- Front wall of a robot's turret. It closes the drive room and carries the driving camera.
- Datum: the turret's axis and the top of its floor; positive is left and up.
- The floor lies below; an upright plate stands at −52. Both are weldable aluminium.
- A removable sheet lid closes the top and the left side on a 1 mm seal. Its seats are at height 161 and at +206, and its inside bend allows a corner radius of 4.2.
- The lid has holes for M5 screws above the wall at −25, 75 and 170, and one in its side at height 115.
- Camera: centre at +40, height 115. Its body, 120 x 50 with 7 mm corners, reaches 50 inward. Its flange is 160 x 76, with M5 screws at ±72, ±16 and at ±24, ±32.
- Rain. 30 a year.

The lid's screws settle the thickness. They enter the wall's edges, so the wall must be thick enough to tap: in 10 mm plate an M5 thread leaves 2.5 mm on each side. Thinner sheet would need welded-on blocks.

I laser-cut it from 6061-T6, 258 x 161 mm, tap it flat on the bench, then weld it to floor and upright plate and paint it with them. At 30 a year no tool is needed.

- The window is 122 x 52, 1 mm clear of the camera's body all round. The flange covers it and leaves a land for a gasket.
- Eight M5 threads for the camera go straight through.
- The edge threads are 12 deep. The drill for the one above the window ends 5.6 mm short of it.
- The upper left corner has the 4.2 radius that the lid's seal follows.

The model, in CadQuery:

```python
"""Turret front. x runs left from the turret's axis and y up from the ground, so the floor's top is at y = 455; z runs forward from the wall's inner face."""

import cadquery as cq

PITCH = {3: 0.5, 4: 0.7, 5: 0.8, 6: 1, 8: 1.25, 10: 1.5, 12: 1.75, 14: 2, 16: 2}


def grid(xs, ys, centre=(0, 0)):
    return [(centre[0] + x, centre[1] + y) for x in xs for y in ys]


def both(size):
    return -size, size


SEAL_GAP = 0.8
FLOOR_Z = 440
FLOOR_T = 15
TURRET_Y = 206
ROOF_Z = 620
SKIN_T = 4
FLOOR_TOP = FLOOR_Z + FLOOR_T
CHEEK_Y = -52
FRONT_T = 10
LID_SEAT = ROOF_Z - SKIN_T
LID_R = 5
LID_SCREWS, LID_SIDE_SCREW = (-25, 75, 170), 570
FRONT_CAMERA, FRONT_CAMERA_SCREWS = (40, 570), grid(both(72), both(16)) + grid(both(24), both(32))
FRONT_WINDOW = (2 * 61, 2 * 26, 7)


def tap(part, plane, points, size, depth):
    """Blind threads, drilled three pitches deeper."""
    pitch = PITCH[size]
    return (
        part.copyWorkplane(cq.Workplane(plane))
        .pushPoints(points)
        .cboreHole(size - pitch, size, depth, depth + 3 * pitch)
    )


top = LID_SEAT
width, height, radius = FRONT_WINDOW
camera = cq.Workplane("XY", origin=(*FRONT_CAMERA, 0))
window = camera.rect(width, height).extrude(FRONT_T).edges("|Z").fillet(radius)
screws = camera.pushPoints(FRONT_CAMERA_SCREWS).circle(5 / 2).extrude(FRONT_T)  # M5

part = (
    cq.Workplane("XY", origin=(CHEEK_Y, FLOOR_TOP, 0))
    .box(TURRET_Y - CHEEK_Y, top - FLOOR_TOP, FRONT_T, centered=False)
    .edges("|Z and >X and >Y")
    .fillet(LID_R - SEAL_GAP)
    .cut(window)
    .cut(screws)
)
part = tap(part, cq.Plane.named("ZX", (0, top, 0)), [(FRONT_T / 2, y) for y in LID_SCREWS], 5, 12)
part = tap(part, cq.Plane.named("YZ", (TURRET_Y, 0, 0)), [(LID_SIDE_SCREW, FRONT_T / 2)], 5, 12)

result = part
```
